The hub is the still centre of a motorised phone stand: it screws to a foot or a tripod, and the body turns round it. Heights are from its flat underside.

- Brass 1/4-20 nut on the axis, 9.5 mm across, 7 long, flush below.
- Ball bearing, 15 bore, 5 wide, lower face at 4.7; inner ring 17.9 across.
- Loose PTFE washer, 25 × 36 × 1, lying at 2.0.
- Gear on the bearing: round recess 14.9 across from 9.7 to 11.7, then a hexagonal hole, 7.1 across flats, to 14.7. A central 2.9 mm tapping screw, reaching down to 7.5, holds it by a washer 12 across and 0.8 thick, as its head would pass through the hexagon.
- The body's opening, 43 across, surrounds the hub from 1.5 up. A tooth in it, 3 wide, must lock the hub against 0.5 N·m; fingers grip there too.
- Pushing the phone lifts the bearing with 104 N.
- Indoors; 100,000 yearly.

Everything stacks on one axis, so one acetal moulding steps up through it, formed round the brass nut. Acetal holds a press fit and a screw thread well.

The flange is 42 mm across, 0.5 mm clear of the body. Its rim rises to 3.5 mm, above the washer's top at 3.0, and keeps the washer in place. Eighteen flutes, 3.6 mm wide and 1.3 deep, take the tooth every 20 degrees and give fingers a hold. 0.5 N·m puts only about 25 N on one flute.

A 17.4 mm shoulder carries the bearing's inner ring without touching the outer one. The spigot above is 14.8 mm, with nine small ribs that are crushed as the bearing goes on, so the fit does not depend on a precisely moulded spigot. A hexagon, 7 mm across flats, keys the gear. It ends at 14.3, 0.4 below the gear's top, so the screw clamps the gear and bearing. The screw reaches 6.8 mm into the acetal, point included, to hold the 104 N.

CAD program (CadQuery, mm):

```python
"""Hub."""

from math import cos, radians, sin, tan
import cadquery as cq

DRAFT = 0.6  # degrees, on the walls along a pull
LEAD_IN = 0.3
SHELL_SLIP = 0.2
CRUSH, CRUSH_RIB_R = 0.2, 0.5  # interference over the crush ribs of a moulded seat, and their radius
PILOT_LARGE = 2.35
NUT_D = 9.5
TRIPOD_NUT_L = 7.0
BASE_H = 8.5
HUB_D, HUB_FLANGE, HUB_RIM_H, HUB_SHOULDER_D, HUB_KEY_AF = 42.0, 2.0, 3.5, 17.4, 7.0
HUB_FLUTES, HUB_FLUTE_W, HUB_FLUTE_DEPTH = 18, 3.6, 1.3  # for the body's tooth, and for fingers
THRUST_D = 36.0
BEARING_BORE = 15.0
BEARING_W = 5.0
BEARING_Z = 13.2
DECK_Z = BEARING_Z + BEARING_W
SPIGOT_Z, KEY_Z = DECK_Z + 1.0, DECK_Z + 4.6  # tops of the hub's spigot and key; levels in _Z count from the desk, BASE_H below the hub's underside
SPIGOT_D, SEAT_RIBS = BEARING_BORE - SHELL_SLIP, 9
SEAT_LAND = 4.2


def lean(height, angle=DRAFT):
    """How far a drafted wall moves over a height."""
    return abs(height) * tan(radians(angle))


def around(radius, count, first=0):
    return [(radius * cos(radians(first + 360 * k / count)), radius * sin(radians(first + 360 * k / count))) for k in range(count)]


def turn(*points):
    """Revolves a section (radius, height) about the Z axis."""
    return cq.Workplane("XZ").polyline(points).close().revolve(360, (0, 0, 0), (0, 1, 0))


def hexagon(across_flats):
    """Corners of a hexagon, the first on +x."""
    return around(across_flats / 2 / cos(radians(30)), 6)


def pilot(mouth, floor, d):
    """Cored hole for a tapping screw, with a lead-in."""
    way = 1 if floor > mouth else -1
    return turn((0, mouth), (d / 2 + LEAD_IN, mouth), (d / 2, mouth + way * LEAD_IN), (d / 2 - lean(floor - mouth), floor), (0, floor))


def crush_ribs(circle_r, count, foot, tip):
    """Round ribs along a seat, pointed where the other part comes on; it flattens their crests."""
    way = 1 if tip > foot else -1
    rib = turn((0, foot), (CRUSH_RIB_R, foot), (CRUSH_RIB_R, tip - way * 2 * LEAD_IN), (CRUSH_RIB_R - LEAD_IN, tip), (0, tip)).val()
    return cq.Workplane("XY").pushPoints(around(circle_r, count)).eachpoint(lambda loc: rib.moved(loc), True)


def make_hub():
    shoulder, spigot, key, seat_r = BEARING_Z - BASE_H, SPIGOT_Z - BASE_H, KEY_Z - BASE_H, SPIGOT_D / 2
    well = THRUST_D / 2 + SHELL_SLIP
    hub = turn(
        (0, 0), (HUB_D / 2, 0), (HUB_D / 2 - lean(HUB_RIM_H), HUB_RIM_H), (well + LEAD_IN, HUB_RIM_H), (well, HUB_FLANGE), (HUB_SHOULDER_D / 2, HUB_FLANGE),
        (HUB_SHOULDER_D / 2 - lean(shoulder - HUB_FLANGE), shoulder),
        (seat_r, shoulder), (seat_r, spigot - LEAD_IN), (seat_r - LEAD_IN, spigot), (0, spigot),
    )
    hub_key = (
        cq.Workplane("XY", origin=(0, 0, spigot))
        .polyline(hexagon(HUB_KEY_AF)).close()
        .extrude(key - spigot, taper=DRAFT)
        .faces(">Z").edges().chamfer(LEAD_IN)
    )
    # the flutes narrow from the rim down to the underside
    r0, r1 = HUB_D / 2 - HUB_FLUTE_DEPTH, HUB_D / 2 + 1
    flutes = (
        cq.Workplane(cq.Plane((0, 0, HUB_RIM_H), (1, 0, 0), (0, 0, -1)))
        .polarArray((r0 + r1) / 2, 0, 360, HUB_FLUTES)
        .rect(r1 - r0, HUB_FLUTE_W)
        .extrude(HUB_RIM_H, taper=DRAFT)
    )
    nut = cq.Workplane("XY").circle(NUT_D / 2).extrude(TRIPOD_NUT_L)
    return (
        hub.union(hub_key)
        .cut(flutes)
        .union(crush_ribs((BEARING_BORE + CRUSH) / 2 - CRUSH_RIB_R, SEAT_RIBS, shoulder, shoulder + SEAT_LAND))
        .cut(nut)
        .cut(pilot(key, TRIPOD_NUT_L, PILOT_LARGE))
    )


result = make_hub()
```
